A button box hangs on the front of a press frame and needs a body that holds its sloping lid and lets the cables through; 50 a year are built, for indoor use. With the datum at the middle of the frame's lower front edge, the frame has M6 threads at x ±102, z 26 and 20 mm cable holes at x ±55, z 28. The lid, 1.5 mm thick, falls forward at 15° from z 80 at the frame, has M3 screws at x −118, 0 and 118, 18 mm down its slope, and its front comes down to y −71 near the bottom. End plates 1.5 mm thick close the box at an overall width of 270 mm. A palm blow on the lid's stop button must pass into the bench at z 0 through two 3 mm rubber feet.

Floor, back and a ledge for the lid can be one strip of 1.5 mm DC01 with two folds, so only the ends need welding on. It is 267 mm wide, which leaves room for an end plate on each side.

The floor lies at z 3, so that the rubber feet fill the space to the bench and take the blow instead of the frame's screws. It stops 0.5 mm short of the lid's front.

The back lies flat on the frame. It has two 6.6 mm holes for the M6 screws and two 24 mm cable holes. These are 4 mm larger than the frame's, so the thin sheet edge stands 2 mm back from the cables.

The ledge follows the lid's 15° slope for 24 mm. It takes three pressed-in M3 nuts in 4.2 mm holes, because a thread cut in 1.5 mm sheet would soon strip.

The model, in CadQuery:

```python
"""Box tray."""

import math
import cadquery as cq

SIDES = (1, -1)  # right, then left
CLEAR = {3: 3.4, 4: 4.5, 5: 5.5, 6: 6.6, 8: 9, 10: 11, 12: 13.5}
CLINCH = {3: (4.2, 6.3, 1.5), 4: (5.4, 7.9, 2), 6: (8.7, 11, 4)}  # self-clinching nuts: hole, across, high
CLINCH_HOLE = {m: sizes[0] for m, sizes in CLINCH.items()}
SHEET = 1.5
BOX_WAY_X = 55
WAY_H = 28
BOX_W = 270
BOX_H = 80
BOX_FLOOR = 3
DESK_L = 90
DESK_ANGLE = 15
LID_SCREW_X, LID_SCREW_RUN = (-118, 0, 118), (18, 71)
BOX_SCREW_X = 102
BOX_SCREW_H = 26
BOX_EAVE, BOX_GAP, BOX_CABLE_HOLE = 24, 0.5, 24
DESK_SIN, DESK_COS = math.sin(math.radians(DESK_ANGLE)), math.cos(math.radians(DESK_ANGLE))
DESK_UP = (0, -DESK_SIN, DESK_COS)


def desk(x, run, under=0):
    """A point of the button box's sloping top: run down the slope, under its face."""
    return (x, -run * DESK_COS + under * DESK_SIN, BOX_H - run * DESK_SIN - under * DESK_COS)


def box_front(z):
    """y of the lid's inner front face at this height."""
    _, y, high = desk(0, DESK_L - SHEET)
    return y + (high - z) * DESK_SIN / DESK_COS


width = BOX_W - 2 * SHEET
front = box_front(BOX_FLOOR) + BOX_GAP
eave = (0, BOX_H - SHEET / DESK_COS)
inner_eave = (-SHEET, eave[1] - SHEET * (1 + DESK_SIN) / DESK_COS)

# The bent sheet: floor, back and eave
part = (
    cq.Workplane("YZ", origin=(-width / 2, 0, 0))
    .polyline([
        (front, BOX_FLOOR),
        (0, BOX_FLOOR),
        eave,
        desk(0, BOX_EAVE, SHEET)[1:],
        desk(0, BOX_EAVE, 2 * SHEET)[1:],
        inner_eave,
        (-SHEET, BOX_FLOOR + SHEET),
        (front, BOX_FLOOR + SHEET),
    ])
    .close()
    .extrude(width)
)
part = part.edges("|X and >Y").fillet(2 * SHEET)
part = part.edges("|X").filter(lambda e: abs(e.Center().y + SHEET) < 1e-4).fillet(SHEET)

# Clinch nut holes for the lid screws
eave_face = cq.Plane(origin=desk(0, LID_SCREW_RUN[0], SHEET), xDir=(1, 0, 0), normal=DESK_UP)
part = (
    part.copyWorkplane(cq.Workplane(eave_face))
    .pushPoints([(x, 0) for x in LID_SCREW_X])
    .hole(CLINCH_HOLE[3], SHEET)
)

# Screw and cable holes in the back
part = (
    part.copyWorkplane(cq.Workplane("XZ"))
    .pushPoints([(s * BOX_SCREW_X, BOX_SCREW_H) for s in SIDES])
    .circle(CLEAR[6] / 2)
    .cutBlind(SHEET)
)
part = (
    part.copyWorkplane(cq.Workplane("XZ"))
    .pushPoints([(s * BOX_WAY_X, WAY_H) for s in SIDES])
    .circle(BOX_CABLE_HOLE / 2)
    .cutBlind(SHEET)
)

result = part
```
